This is the white outer cup of a wall-mounted switch pusher for dry rooms, 100,000 a year. From the centre of its lower rim (x forward, z up, mm), it drops over a chassis 34.7 square that narrows 0.5° a side, with side barbs at x −3.5 to 2.5, z 3, reaching y ±17.75, and it can rest on a front ledge at z 13.3 and a rear deck at z 20; the front stays open below z 12, ahead of a chassis face that leans 2.5°, from x 4.4 at the rim to x 4.9 at z 12. An 11.8 wide slider with 14.6 wide flanges runs at x 14.4 to 18.6 and stops upward at z 36.7 with up to 20 N, a 13.6 button sits flush in the centre of the top at z 38, hung from a 1 thick eye with a 1.5 hole at y 14.6, z 35.4 to 36.4, and a rear door fills z 2.25 to 19.45 behind x −11.65, with barbs at x −6.7 to −5, z 8.5 to 12.9, y ±17.7.

The shell has to locate five neighbours and still look plain, so top and walls are one ABS moulding without a seam between them. The walls are 1.4 mm and the top 1.3 mm, with 0.5° of draft to match the chassis.

The chassis barbs overlap the side walls by 0.35 mm and catch in grooves about 0.4 mm deep. Ribs from the ceiling stand on the ledge and the deck, so the shell can't be pushed down past its catch. Two upright grooves take the door's barbs.

The slider's slot is 12.1 mm wide and begins at x 16.6, so the flanges and the back of the slider meet the ceiling at z 36.7 as the upper stop. The button's hole is 13.9 mm, which leaves 0.15 mm all round. A 1.4 mm stud passes through the eye and is staked to a 2.4 mm head. The model shows that head as formed; the stud is moulded straight and reaches 1.47 mm below the eye, which `staked = False` gives. A 0.3 mm seat above the eye holds it clear of the ceiling.

The model, in CadQuery:

```python
"""Shell."""

from math import radians, tan
import cadquery as cq

SIZE = 37
HEIGHT = 38
CORNER_R = 7.5
EDGE_R = 0.4
DRAFT = 0.5  # the walls lean in for the mould
WALL = 1.4
TOP_WALL = 1.3
CEILING_Z = HEIGHT - TOP_WALL
SEAM = 0.15
INNER_R = 0.4  # inside corners of the mouldings
STEP_Z = 12
STEP_FOOT_X = 4.4
STEP_LEAN = 2.5
CATCH_DEPTH = 0.5  # grooves for the barbs of chassis and door
CATCH_Z, CATCH_H, CATCH_PLAY = 3, 2, 0.1
SEAT_RIB_W, SEAT_RIB_H = 0.9, 1  # ribs on which the shell sits
FRONT_RIB_Y, FRONT_RIB_H, REAR_RIB_Y = 13.2, 1.4, 8
DOOR_Z0, DOOR_Z1 = 2.1, 19.6
DOOR_X = -11.5
DOOR_R = 2.5
TONGUE_W = 5
TONGUE_TIP_X = -5
DOOR_BARB_X = -6.7
BUTTON_D = 13.6
FLANGE_T = 1
EYE_Y = 14.6
EYE_D = 3.8
STUD_D, STUD_HEAD_D, STUD_HEAD_H = 1.4, 2.4, 0.5
BUTTON_PLAY = 0.3  # the button floats this far outward, so that no tolerance holds its switch shut
SLIDER_W = 11.8
SLOT_X, SLOT_Y = SIZE / 2 - WALL - INNER_R - 0.1, SLIDER_W / 2 + SEAM
CELL_Z = 10.7
CHASSIS_WALL = 1.3
LEDGE_Z = STEP_Z + CHASSIS_WALL
BARB_X = (-3.5, 2.5)
PLATE = 1.2
DECK_Z = 18.8
SIDES = (1, -1)
SLOPE = tan(radians(DRAFT))


def half(z, inset=0):
    """Half the width of the body at a height, so far inside its skin."""
    return SIZE / 2 + (HEIGHT - z) * SLOPE - inset


def step_x(z):
    """The outer face of the step wall at a height."""
    return STEP_FOOT_X + z * tan(radians(STEP_LEAN))


def plan(z, inset=0):
    """The body's outline at a height."""
    width = 2 * half(z, inset)
    return cq.Sketch().rect(width, width).vertices().fillet(half(z, inset) - SIZE / 2 + CORNER_R)


def disc(at, diameter, z):
    """A level circle."""
    return cq.Workplane("XY", origin=(*at, z)).circle(diameter / 2)


def catch_section(side, x):
    """One end of the groove in which a barb of the chassis catches; it tapers for the mould's slide."""
    grow = (BARB_X[1] + 0.5 - x) * SLOPE
    inner, outer = half(CATCH_Z, WALL) - 0.2, half(CATCH_Z, WALL) + CATCH_DEPTH - 0.1 + grow
    low, high = CATCH_Z - CATCH_PLAY - grow, CATCH_Z + CATCH_H + grow
    return [(side * inner, low), (side * outer, low), (side * outer, high), (side * inner, high)]


staked = True

skin = (
    cq.Workplane("XY")
    .placeSketch(plan(0))
    .extrude(HEIGHT, taper=DRAFT)
    .faces(">Z").edges().fillet(EDGE_R)
)
cavity = (
    cq.Workplane("XY")
    .placeSketch(plan(0, WALL))
    .extrude(CEILING_Z, taper=DRAFT)
    .faces(">Z").edges().fillet(INNER_R)
)
shell = skin.cut(cavity)

# Ribs that sit on the front ledge and on the rear deck
root = half(CEILING_Z, WALL)
for side in SIDES:
    for way, y, height, foot in ((1, FRONT_RIB_Y, FRONT_RIB_H, LEDGE_Z), (-1, REAR_RIB_Y, SEAT_RIB_H, DECK_Z + PLATE)):
        length, width = height + 0.5, SEAT_RIB_W + 0.2
        lean = (CEILING_Z - foot) * SLOPE
        rib = (
            cq.Workplane("XY", origin=(way * (root + (0.5 - height) / 2), side * y, CEILING_Z))
            .rect(length, width)
            .workplane(offset=foot - CEILING_Z)
            .rect(length - 2 * lean, width - 2 * lean)
            .loft(ruled=True)
        )
        shell = shell.union(rib)

# Seat and stud for the top button's eye
eye, eye_z = (0, EYE_Y), CEILING_Z - BUTTON_PLAY - FLANGE_T
shell = (
    shell
    .union(disc(eye, EYE_D, CEILING_Z).extrude(-BUTTON_PLAY))
    .union(disc(eye, STUD_D, CEILING_Z).extrude(eye_z - CEILING_Z))
    .union(
        disc(eye, STUD_HEAD_D if staked else STUD_D, eye_z)
        .extrude(-STUD_HEAD_H * (1 if staked else (STUD_HEAD_D / STUD_D) ** 2))
    )
)

# Step, door opening, slider slot and button hole
step = (
    cq.Workplane("XZ")
    .polyline([(step_x(-1), -1), (SIZE, -1), (SIZE, STEP_Z), (step_x(STEP_Z), STEP_Z)])
    .close()
    .extrude(SIZE, both=True)
)
# The door's opening widens to the rear for the mould's slide
spread = SIZE * SLOPE
door = (
    cq.Workplane("XZ")
    .polyline([
        (DOOR_X, DOOR_Z0),
        (DOOR_X, DOOR_Z1),
        (DOOR_X - SIZE, DOOR_Z1 + spread),
        (DOOR_X - SIZE, DOOR_Z0 - spread),
    ])
    .close()
    .extrude(SIZE, both=True)
    .edges("|Y").edges(">X").fillet(DOOR_R)
)
slot = cq.Workplane("XY", origin=(SLOT_X, 0, 0)).box(
    SIZE - SLOT_X, 2 * SLOT_Y, CEILING_Z + SEAM, centered=(False, True, False)
)
shell = (
    shell
    .cut(step)
    .cut(door)
    .cut(slot)
    .cut(disc((0, 0), BUTTON_D + 2 * SEAM, CEILING_Z).extrude(TOP_WALL))
    .cut(disc((0, 0), BUTTON_D + 2 * SEAM + 0.4, CEILING_Z).extrude(0.3, taper=45))
)

catch_x0, catch_x1 = BARB_X[1] + 0.5, DOOR_X - DOOR_R - 1
notch_x0, notch_x1 = DOOR_BARB_X - 0.2, TONGUE_TIP_X + 0.3
for side in SIDES:
    catch = (
        cq.Workplane("YZ", origin=(catch_x0, 0, 0))
        .polyline(catch_section(side, catch_x0)).close()
        .workplane(offset=catch_x1 - catch_x0)
        .polyline(catch_section(side, catch_x1)).close()
        .loft(ruled=True)
    )
    # Upright groove for the door's barb
    inner = half(0, WALL)
    notch = (
        cq.Workplane("XY")
        .center((notch_x0 + notch_x1) / 2, side * (inner + (CATCH_DEPTH - 0.3) / 2))
        .rect(notch_x1 - notch_x0, CATCH_DEPTH + 0.3)
        .extrude(CELL_Z + TONGUE_W / 2 + 0.4, taper=DRAFT)
    )
    shell = shell.cut(catch).cut(notch)

result = shell
```
